This is the left aileron of a 2.18 m survey drone; 400 a year. Axes: x outboard from the centre line, y aft from the root's leading edge, z up.

- It completes the wing's section, a NACA four-digit shape with 3 % camber and a trailing edge 3.2 mm thick:

| x | leading edge y, z | trailing edge y, z | thickness |
|---|---|---|---|
| 500 | 5, 190 | 272, 181 | 11.5 % |
| 745 | 18, 191 | 266, 182 | 11 % |
| 915 | 40, 192 | 261, 183 | 10.5 % |
| 990 | 66, 195 | 258, 185 | 10 % |

- The wing's bay runs from x = 540 to 930, behind an upright face at y = 209.3.
- Hinge axis: y = 210, z = 187. Three barbed hinge points, 4 mm thick, reach 22 mm aft of it at x = 565, 735 and 905.
- Swing: 20 degrees each way.
- A control horn, foot 22 x 26 mm, sits underneath at x = 602, y 219 to 245, on z = 183.5. Its rod pulls with up to 20 N.
- Airspeed 25 m/s; low mass matters.

Low mass and a fixed outer shape lead to solid bead foam, steam-moulded to the wing's own section. It needs no skin or ribs.

The nose decides whether it can swing. A blunt nose of the full 13 to 17 mm thickness would hit the wing's face. I keep an upright land only 4.6 mm high, 0.7 mm behind the hinge axis, and slope the foam back by 20 degrees above and below it. At full throw the sloped face stands parallel to the wing's face, about 0.6 mm away. The ends have 1.5 mm of clearance each, so the aileron is 387 mm long.

The hinge holes are drilled after moulding, 4.1 mm wide and to 24 mm behind the axis. That leaves glue round the barbs and beyond the tips. They run through the middle of the foam with about 2 mm or more over them, so both surfaces stay closed.

A flat recess underneath, 22.4 x 26.4 mm, seats the horn's foot. It spreads the 20 N pull over the foam and fixes the horn's position.

The model, in CadQuery:

```python
"""Aileron left."""

import math
import cadquery as cq

TRAILING_EDGE = 3.2
WING = [
    (110, 0, 285, 190, 180, 12), (190, 0, 285, 190, 180, 12), (300, 0, 280, 190, 180, 12), (500, 5, 272, 190, 181, 11.5),
    (745, 18, 266, 191, 182, 11), (915, 40, 261, 192, 183, 10.5), (990, 66, 258, 195, 185, 10),
    (1045, 104, 254, 201, 193, 9), (1072, 150, 249, 206, 204, 8), (1090, 212, 243, 212, 213, 11)]
CAMBER = 3
AILERON_LINE, AILERON_ENDS, AILERON_HINGES, AILERON_LINK = (210, 187), (540, 930), (565, 735, 905), 602
HINGE_GAP, END_GAP, NOSE_LAND, THROW = 1.4, 1.5, 4.6, 20
LEAF_HOLE = 4.1
LEAF_DEPTH = 24
HORN_FOOT = ((-11, 11), (9, 35))
AILERON_HORN_Z = 183.5


def block(xs, ys, zs):
    """A box between two values on each axis."""
    size = [abs(b - a) for a, b in (xs, ys, zs)]
    return cq.Workplane("XY").box(*size, centered=False).translate((min(xs), min(ys), min(zs)))


def about(middle, size):
    return middle - size / 2, middle + size / 2


def even(rows, count):
    """Rows at even steps, on curves through the given ones that never overshoot them."""
    steps = [math.hypot(b[0] - a[0], max(abs(v - u) for u, v in zip(a[1:4], b[1:4]))) for a, b in zip(rows, rows[1:])]
    rates = [[(v - u) / h for u, v in zip(a, b)] for a, b, h in zip(rows, rows[1:], steps)]
    slopes = [rates[0], *([2 * p * q / (p + q) if p * q > 0 else 0 for p, q in zip(a, b)] for a, b in zip(rates, rates[1:])), rates[-1]]
    out = []
    for i in range(count):
        s, k = i * sum(steps) / (count - 1), 0
        while k < len(steps) - 1 and s > steps[k]:
            s, k = s - steps[k], k + 1
        t, h = s / steps[k], steps[k]
        out.append([(1 + 2 * t) * (1 - t) ** 2 * a + t * (1 - t) ** 2 * h * p + t * t * (3 - 2 * t) * b + t * t * (t - 1) * h * q
                    for a, b, p, q in zip(rows[k], rows[k + 1], slopes[k], slopes[k + 1])])
    return out


def aerofoil(x, lead, trail, z_lead, z_trail, thick, camber=0):
    """A NACA four-digit section with a blunt trailing edge."""
    chord, count = trail - lead, 14

    def spot(t):
        u = 1 - math.cos(t * math.pi / 2)
        half = thick * chord / 20 * (0.2969 * u**0.5 - 0.126 * u - 0.3516 * u**2 + 0.2843 * u**3 - 0.1036 * u**4) + u * TRAILING_EDGE / 2
        mean = camber * chord / 100 * (1 - ((u - 0.4) / (0.4 if u < 0.4 else 0.6)) ** 2)
        return cq.Vector(x, lead + u * chord, z_lead + u * (z_trail - z_lead) + mean - math.copysign(half, t))

    points = [spot(k / count) for k in range(-count, count + 1)]
    return cq.Wire.assembleEdges([
        cq.Edge.makeSpline(points, parameters=list(range(len(points)))),
        cq.Edge.makeLine(points[-1], points[0])])


def wing_skin():
    return cq.Workplane(obj=cq.Solid.makeLoft([aerofoil(*row, CAMBER) for row in even(WING, 36)]))


def hinge_drilled(moulding, line, stations, way):
    """A moulding with the holes of its hinge points, drilled forward (way -1) or aft (1) from the hinge line"""
    r = LEAF_HOLE / 2
    drill = (
        cq.Workplane("XY")
        .polyline([(0, 0), (r, 0), (r, way * (LEAF_DEPTH - 0.6 * r)), (0, way * LEAF_DEPTH)])
        .close()
        .revolve(360, (0, 0, 0), (0, 1, 0))
    )
    for x in stations:
        moulding = moulding.cut(drill.translate((x, *line)))
    return moulding


def control_surface(skin, line, ends, link, horn_z, way):
    """What lies behind a hinge line, its nose bevelled above and below the hinges."""
    y, (low, high), back = line[0] + HINGE_GAP / 2, about(line[1], NOSE_LAND), 30 * math.tan(math.radians(THROW))
    nose = [(y + back, high + 30), (y, high), (y, low), (y + back, low - 30), (y + 100, low - 30), (y + 100, high + 30)]
    envelope = (
        cq.Workplane("YZ")
        .workplane(offset=ends[0] + END_GAP)
        .polyline(nose)
        .close()
        .extrude(ends[1] - ends[0] - 2 * END_GAP)
    )
    horn_seat = block(
        about(link, 2 * HORN_FOOT[0][1] + 0.4),
        (line[0] + HORN_FOOT[1][0] - 0.2, line[0] + HORN_FOOT[1][1] + 0.2),
        (horn_z, horn_z + 10 * way))
    return skin.intersect(envelope).cut(horn_seat)


def aileron_moulding():
    return control_surface(wing_skin(), AILERON_LINE, AILERON_ENDS, AILERON_LINK, AILERON_HORN_Z, -1)


def make_aileron_left():
    return hinge_drilled(aileron_moulding(), AILERON_LINE, AILERON_HINGES, 1)


result = make_aileron_left()
```
